Design the fixed shell of a one-unit rack box, 10,000 a year, in which a drawer slides 175 mm forward. The drawer is 429.2 mm wide and 39.85 mm high, and rests on the outer edges of its floor; a flange 408 mm wide and 1.5 mm thick hangs under that floor at the front. Taking depths back from the rack's rail plane and heights from the drawer's underside, the shut drawer spans 0 to 245 mm, the back of its front plate lies 2 mm ahead of that plane, and its rear wall is 38.3 mm high, with the gap above it to be covered. Cables enter that wall over 106 mm, centred 131 mm either side of the middle, up to a height of 35 mm. Stop noses 4 mm high, and 14 mm long at the root, stand 3.2 mm out of the drawer's sides at height 20.3, their front faces at depth 183 when shut. Rack ears bolt on outside with M4 at depths 12 and 35, 10 mm above and below that height. The open drawer weighs 30 N loaded, and a yank is 150 N. Use is indoors; the shell must fit within 44.45 mm of height and stay light.

The drawer needs something under its edges, something above its tail and a guide at each side. One folded sheet gives all three: a top, two sides, and 11 mm ledges turned in below. The middle stays open, which saves about a kilogram and lets the drawer's flange pass. I use 1.2 mm DC01, punched flat, folded and powder coated.

Inside, the shell is 430.6 mm wide and 40.6 mm high above the ledges. That leaves 0.7 mm at each side and 0.75 mm on top, enough once the faces are coated.

A slot 7 mm high in each side takes a stop nose with 1.5 mm to spare above and below. Its front end lies where the nose arrives after 175 mm, with 9 mm of steel ahead of it. The stud holes are plain 4 mm for clinch studs, flush inside, so the drawer slides past them.

A 9 mm lip at the rear covers the gap above the drawer's wall. It is cut back by 3 mm over the cable entries.

The model, in OpenSCAD:

```openscad
/*
Housing. Origin: middle of the rear end, level with the ledges' underside; y runs to the front.
The rack's rail plane lies at y = 249 (EAR_Y), the drawer's underside at z = 1.2 (T).
*/

$fn = 96;
eps = 0.01;

T = 1.2;
T_EAR = 2;
CORNER_R = 2;
RELIEF = 3;
M4 = 4;
WIDTH = 433;
HEIGHT = 43;
DEPTH = 250;
SIDE_X = WIDTH / 2;
MID_Z = HEIGHT / 2;
LEDGE = 11;
LIP = 9;
LIP_CUT = 3;
LIP_X = 214;
FACE_Y = DEPTH + 1;
EAR_Y = FACE_Y - T_EAR;
EAR_STUDS = [for (y = [-12, -35], z = [-10, 10]) [y, z]]; // from the rack's rail and the middle height
STROKE = 175;
WINDOW_X = 131;
WINDOW_W = 106;
LATCH_Y = 14;
NOSE_AT = 52;
NOSE_L = 14;
NOSE_W = 4;
NOSE_PLAY = 1.5;
SLOT_W = NOSE_W + 2 * NOSE_PLAY;
SLOT_Y0 = LATCH_Y + NOSE_AT - NOSE_L - NOSE_PLAY;
SLOT_Y1 = LATCH_Y + NOSE_AT + STROKE;
SIDES = [-1, 1];

function arc(c, r, from, to, n = 24) =
    [for (i = [0:n]) let (a = from + (to - from) * i / n) c + r * [cos(a), sin(a)]];

module rounded_rect(w, h, r) {
    offset(r = r) offset(delta = -r)
        translate([-w / 2, 0]) square([w, h]);
}

// Extrudes a y-z profile along x, centred
module across(w) {
    rotate([90, 0, 90]) linear_extrude(w, center = true) children();
}

// Top, sides and the ledges that carry the drawer
module shell() {
    difference() {
        translate([0, DEPTH, 0]) rotate([90, 0, 0]) linear_extrude(DEPTH)
            difference() {
                rounded_rect(WIDTH, HEIGHT, 2 * T);
                // inside
                translate([0, T]) rounded_rect(WIDTH - 2 * T, HEIGHT - 2 * T, T);
                // mouth
                translate([-SIDE_X + LEDGE, -eps])
                    square([WIDTH - 2 * LEDGE, 2 * T + eps]);
            }
        // round corners at the ledges' ends
        translate([0, DEPTH / 2, -eps]) linear_extrude(2 * T)
            for (mx = [0, 1], my = [0, 1])
                mirror([mx, 0]) mirror([0, my])
                    translate([SIDE_X - LEDGE, -DEPTH / 2])
                        difference() {
                            translate([-eps, -eps]) square(CORNER_R + eps);
                            translate([CORNER_R, CORNER_R]) circle(CORNER_R);
                        }
    }
}

// Rear lip with corner reliefs, cut back over the cable entries
module reliefs() {
    translate([0, 0, HEIGHT])
        cube([WIDTH + 2 * eps, 2 * RELIEF, 2 * RELIEF], center = true);
}

module lip() {
    bend = [2 * T, HEIGHT - 2 * T];
    across(2 * LIP_X)
        polygon(concat(
            [[0, HEIGHT - LIP]],
            arc(bend, 2 * T, 180, 90),
            [[RELIEF + eps, HEIGHT], [RELIEF + eps, HEIGHT - T]],
            arc(bend, T, 90, 180),
            [[T, HEIGHT - LIP]]
        ));
}

module windows() {
    for (s = SIDES)
        translate([s * WINDOW_X - WINDOW_W / 2, -eps, HEIGHT - LIP - eps])
            cube([WINDOW_W, T + 2 * eps, LIP_CUT + eps]);
}

// Slots for the stop noses, and holes for the ears' clinch studs
module openings() {
    across(2 * SIDE_X + 2 * eps) {
        translate([SLOT_Y0, MID_Z - SLOT_W / 2])
            square([SLOT_Y1 - SLOT_Y0, SLOT_W]);
        for (p = EAR_STUDS)
            translate([EAR_Y, MID_Z] + p) circle(d = M4);
    }
}

difference() {
    union() {
        difference() {
            shell();
            reliefs();
        }
        lip();
    }
    windows();
    openings();
}
```
